- Takes a toothed belt's drive to a hollow shaft in a robot's wrist.
- Datum: the outer face of the shaft's bearing, 17 × 26 × 5 mm, with outward positive. The pulley must bear on its inner ring only.
- Shaft: Ø17, ending at +13, with a flat 0.6 deep centred at +8.5. A tube runs through it, so the end can't take a screw.
- Belt: 5 mm pitch, 9 mm wide, profile H5M, 20 teeth. Its middle runs at +8.25, and it needs a guard on each side.
- During assembly a bearing with a Ø35 bore must pass over the pulley; the belt goes on afterwards.
- A loose guard disc, 2 mm thick, may be fixed at +13.5.
- Torque up to 1 N m, speed up to 4,060 rpm, dry.
- 1,000 a year.

The Ø35 bearing rules the shape. The fixed flange may stand only 2 mm above the teeth, which makes it Ø34.7. The outer guard has to be a separate disc, screwed on once the bearing has passed.

The pulley is turned from 6061, grooved on the mill and anodised. A nose of Ø20, 1 mm long, touches the bearing's inner ring alone. Then come a 2 mm flange and 10.5 mm of teeth, up to +13.5.

With no screw in the shaft's end, an M3 set screw holds the pulley on the flat. It enters through a tooth gap and ends below the gap's floor, so the belt never meets it.

Four M3 threads on Ø22.5 hold the disc. There are only 4.6 mm between bore and tooth roots, so I put each thread under a tooth, where the metal is thickest.

The model, in build123d:

```python
"""J6 pulley. z = 0 is the outer end of its teeth, at the brief's +13.5; z points inward, and the nose meets the bearing at z = 13.5."""

import math
from typing import NamedTuple
from build123d import *

LEAD_IN = 0.5
CLAMP_GAP = 0.2  # left open beside a ring or hub that screws must clamp
PITCH = {3: 0.5, 4: 0.7, 5: 0.8, 6: 1, 8: 1.25, 10: 1.5}
GROOVE_WIDE = 2
BELT_PITCH = 5
BELT_LINE = 0.57
TOOTH_DEEP, TOOTH_ROOT_R, TOOTH_TIP_R, TOOTH_FLARE = 2.2, 1.6, 0.45, 6  # the groove of ISO 13050 H5M


class Motor(NamedTuple):
    frame: float
    pilot: float
    pcd: float
    screw: int
    shaft: float
    collar: float  # from the flange to the shaft's shoulder
    reach: float  # from the flange to the cap that clamps a hub on the shaft
    key: float
    stator: float
    brake: float
    encoder: float

    @property
    def tip(self):
        return self.reach - CLAMP_GAP


MOTOR_50 = Motor(40, 30, 46, 3, 8, 9, 21.5, 2, 38, 0, 18)
MOTOR_100 = MOTOR_50._replace(stator=52)
SLOT_HALF = 51
WRIST_TEETH = 20
CHEEK_BEARING = (35, 47, 7)
MITRE_SHAFT = (17, 13)
MITRE_NOSE = 20
WRIST_FLANGE = 2
PLANES = {"x": (Plane.YZ, 1), "y": (Plane.XZ, -1), "z": (Plane.XY, 1)}  # sketches lie in (y, z), (x, z) and (x, y)
HERE, CENTRE = Location(), [(0, 0)]


def level(axis, at):
    plane, sign = PLANES[axis]
    return plane.offset(sign * at)


def facing(axis, at, side=1, spot=(0, 0), turn=0):
    """A place on that level, with z toward that side of the axis."""
    return level(axis, at).location * Pos(*spot) * Rot(0 if side * PLANES[axis][1] > 0 else 180, 0, 0) * Rot(0, 0, turn)


def polar(r, angle, centre=(0, 0)):
    return centre[0] + r * math.cos(math.radians(angle)), centre[1] + r * math.sin(math.radians(angle))


def circle_of(count, pcd, start=0, centre=(0, 0)):
    return [polar(pcd / 2, start + 360 * k / count, centre) for k in range(count)]


def discs(d, spots=CENTRE):
    with BuildSketch() as sketch:
        with Locations(*spots):
            Circle(d / 2)
    return sketch.sketch


def outline(*points):
    """A polygon; a third number rounds that corner."""
    with BuildSketch() as sketch:
        Polygon(*[p[:2] for p in points], align=None)
        for u, v, r in (p for p in points if len(p) > 2 and p[2]):
            fillet(sketch.vertices().sort_by_distance((u, v, 0))[0], r)
    face = sketch.sketch.face()
    return Sketch([face if face.normal_at().Z > 0 else -face])


def slab(u0, u1, v0, v1, r=0):
    return outline((u0, v0, r), (u1, v0, r), (u1, v1, r), (u0, v1, r))


def hull(*circles):
    """The band round circles (u, v, r), which are given anticlockwise."""
    pairs = list(zip(circles, circles[1:] + circles[:1]))
    outward = [math.degrees(math.atan2(b[1] - a[1], b[0] - a[0]) - math.acos((a[2] - b[2]) / math.dist(a[:2], b[:2]))) for a, b in pairs]
    with BuildSketch() as sketch:
        with BuildLine():
            for (a, b), before, angle in zip(pairs, outward[-1:] + outward, outward):
                CenterArc(a[:2], a[2], before, (angle - before) % 360)
                Line(polar(a[2], angle, a), polar(b[2], angle, b))
        make_face()
    return sketch.sketch


def prism(sketch, axis, start, end, draft=0, edge=0):
    """The sketch drawn out from start to end; it narrows by the draft, and its far edge is rounded."""
    with BuildPart() as part:
        extrude(sketch, abs(end - start), dir=(0, 0, 1), taper=draft)
        if edge:
            fillet(part.edges().group_by(Axis.Z)[-1], edge)
    solid = part.part if (end - start) * PLANES[axis][1] > 0 else part.part.mirror(Plane.XY)
    return level(axis, start) * solid


def pad(sketch, axis, start, end, draft=0, edge=0, frame=HERE, mode=Mode.ADD):
    add(frame * prism(sketch, axis, start, end, draft, edge), mode=mode)


def pocket(sketch, axis, start, end, draft=0, edge=0, frame=HERE):
    pad(sketch, axis, start, end, draft, edge, frame, Mode.SUBTRACT)


def broken(section):
    """A turned section (r, z) with its chamfers drawn out; a third number is that corner's chamfer."""
    points = []
    for before, p, after in zip(section[-1:] + section, section, section[1:] + section[:1]):
        for q in (before, after) if len(p) > 2 else ():
            share = p[2] / math.dist(p[:2], q[:2])
            points.append((p[0] + (q[0] - p[0]) * share, p[1] + (q[1] - p[1]) * share))
        points += [p] if len(p) == 2 else []
    return points


def turned(section):
    with BuildPart() as part:
        revolve(Plane.XZ * outline(*broken(section)), Axis.Z)
    return part.part


def tube(bore, d, low, high, edge=0):
    return [(r / 2, z, edge) if edge and r else (r / 2, z) for r, z in ((bore, low), (d, low), (d, high), (bore, high))]


class Holes(NamedTuple):
    """Like holes along an axis, from mouth to floor. Kinds: drilled, flat, tapped, reamed, seat (bored, with a lead-in), groove."""
    axis: str
    mouth: float
    floor: float
    spots: list
    d: float
    kind: str = "drilled"
    through: bool = False
    sink: float = 0
    over: float = 0  # metal that stands above the mouth
    frame: Location = HERE

    @property
    def depth(self):
        return abs(self.mouth - self.floor)

    @property
    def way(self):
        return ((self.frame * Pos(*(math.copysign(a == self.axis, self.mouth - self.floor) for a in "xyz"))).position - self.frame.position)

    def places(self, lift=0):
        """One place a hole, with z out of it."""
        plane = level(self.axis, self.mouth)
        return [Plane((self.frame * Pos(plane.from_local_coords(spot))).position + self.way * lift, z_dir=self.way).location for spot in self.spots]

    @property
    def drilled(self):
        """The drill's diameter and the depth of its full diameter."""
        d, more = {"tapped": (self.d - PITCH.get(self.d, 0), 1.6 * PITCH.get(self.d, 0)), "reamed": (self.d - 0.2, 1)}.get(self.kind, (self.d, 0))
        return d, self.depth + (0 if self.through else more)

    @property
    def section(self):
        r, (core, deep) = self.d / 2, self.drilled
        if self.kind == "groove":
            return tube(self.d - GROOVE_WIDE, self.d + GROOVE_WIDE, -self.depth, 0)
        rim = self.sink / 2 if self.sink else r + LEAD_IN * (self.kind == "seat")
        mouth = [(rim, self.over + 0.01), (rim, 0), (r, r - rim)] if rim > r else [(r, self.over + 0.01)]
        step = [(core / 2, -self.depth), (core / 2, -deep)] if deep > self.depth else []
        point = 0 if self.through or self.kind in ("flat", "seat") else core / 2 * math.tan(math.radians(20))
        return [(0, self.over + 0.01), *mouth, (r, -self.depth), *step, (0, -deep - point)]


class Recess(NamedTuple):
    """A milled pocket or window."""
    axis: str
    mouth: float
    floor: float
    sketch: Sketch
    through: bool = False
    frame: Location = HERE


def machine(cuts):
    for cut in cuts.values():
        if isinstance(cut, Recess):
            pocket(cut.sketch, cut.axis, cut.mouth, cut.floor, frame=cut.frame)
        else:
            tool = turned(cut.section)
            add([place * tool for place in cut.places()], mode=Mode.SUBTRACT)


def pitch_r(teeth):
    return teeth * BELT_PITCH / math.tau


def pulley_r(teeth):
    return pitch_r(teeth) - BELT_LINE


def make_turned(section, cuts=None):
    with BuildPart() as part:
        revolve(Plane.XZ * outline(*broken(section)), Axis.Z)
        machine(cuts or {})
    return part.part


JOURNAL_END = SLOT_HALF + 1 + CHEEK_BEARING[2]
J6_PULLEY_END = SLOT_HALF + MOTOR_100.reach
SHAFT_FLAT = 0.6


class Pulley(NamedTuple):
    teeth: int
    bore: float
    wide: float  # the teeth run from z = 0 to here
    flange: float = 0
    nose: tuple = (0, 0)  # diameter and length; it bears on an inner ring
    key: float = 0
    set_screw: int = 0
    set_at: float = 0
    lip: float = 3  # how far the flange stands over the teeth
    dish: tuple = (0, 0)  # diameter and depth of a hollow in the flange's side
    cap_pcd: float = 0  # four screws hold its second flange

    @property
    def long(self):
        return self.wide + self.flange + self.nose[1]

    @property
    def section(self):
        r, back, floor = pulley_r(self.teeth), self.wide + self.flange, self.long - self.dish[1]
        nose = [(self.nose[0] / 2, back), (self.nose[0] / 2, self.long)] if self.nose[1] else []
        hub = [(self.dish[0] / 2, back, 0.3), (self.dish[0] / 2, floor), (self.bore / 2, floor)] if self.dish[1] else [*nose, (self.bore / 2, self.long, 0.3)]
        return [(self.bore / 2, 0, 0.3), (r, 0, 0.3), (r, self.wide), (r + self.lip, self.wide), (r + self.lip, back, 0.3), *hub]

    @property
    def cuts(self):
        root = pulley_r(self.teeth) - TOOTH_DEEP
        set_screw = {"set screw": Holes("x", root, self.bore / 2 - 1, [(0, self.set_at)], self.set_screw, "tapped", True, over=TOOTH_DEEP)} if self.set_screw else {}
        return set_screw | ({"cap threads": Holes("z", 0, 7, circle_of(4, self.cap_pcd, 45), 3, "tapped")} if self.cap_pcd else {})


WRIST_TRACK = MOTOR_50.reach - MOTOR_50.collar - WRIST_FLANGE
J6_PULLEY = Pulley(WRIST_TEETH, MITRE_SHAFT[0], WRIST_TRACK, WRIST_FLANGE, (MITRE_NOSE, J6_PULLEY_END - JOURNAL_END - WRIST_TRACK - WRIST_FLANGE),
                   set_screw=3, set_at=5, lip=2, cap_pcd=22.5)  # its flange passes through the cheek's bearing


def key_top(bore, key):
    """DIN 6885: from the axis to the top of the hub's keyway."""
    return bore / 2 + {2: 1, 5: 2.3}[key]


def keyway(bore, key, more=0):
    return slab(0, key_top(bore, key) + more, -key / 2 - more / 2, key / 2 + more / 2)


def pulley_teeth(teeth):
    """Grooves with a round root and flared flanks, between rounded tips."""
    tip = pulley_r(teeth)
    root = tip - TOOTH_DEEP + TOOTH_ROOT_R
    one = hull((root, 0, TOOTH_ROOT_R), (root + 3, 0, TOOTH_ROOT_R + 3 * math.sin(math.radians(TOOTH_FLARE))))
    with BuildSketch() as sketch:
        Circle(tip)
        with PolarLocations(0, teeth):
            add(one, mode=Mode.SUBTRACT)
        fillet([v for v in sketch.vertices() if math.hypot(v.X, v.Y) > tip - 0.01], TOOTH_TIP_R)
    return sketch.sketch


def set_screw(body, frame, at, shaft, long):
    return body, [frame * facing("x", shaft / 2 - SHAFT_FLAT + long, 1, (0, at))]


pulley = J6_PULLEY

with BuildPart() as part:
    add(make_turned(pulley.section))
    pocket(discs(2 * pitch_r(pulley.teeth)) - pulley_teeth(pulley.teeth), "z", 0, pulley.wide)
    if pulley.key:
        pocket(keyway(pulley.bore, pulley.key), "z", 0, pulley.long)
    machine(pulley.cuts)

result = part.part
```
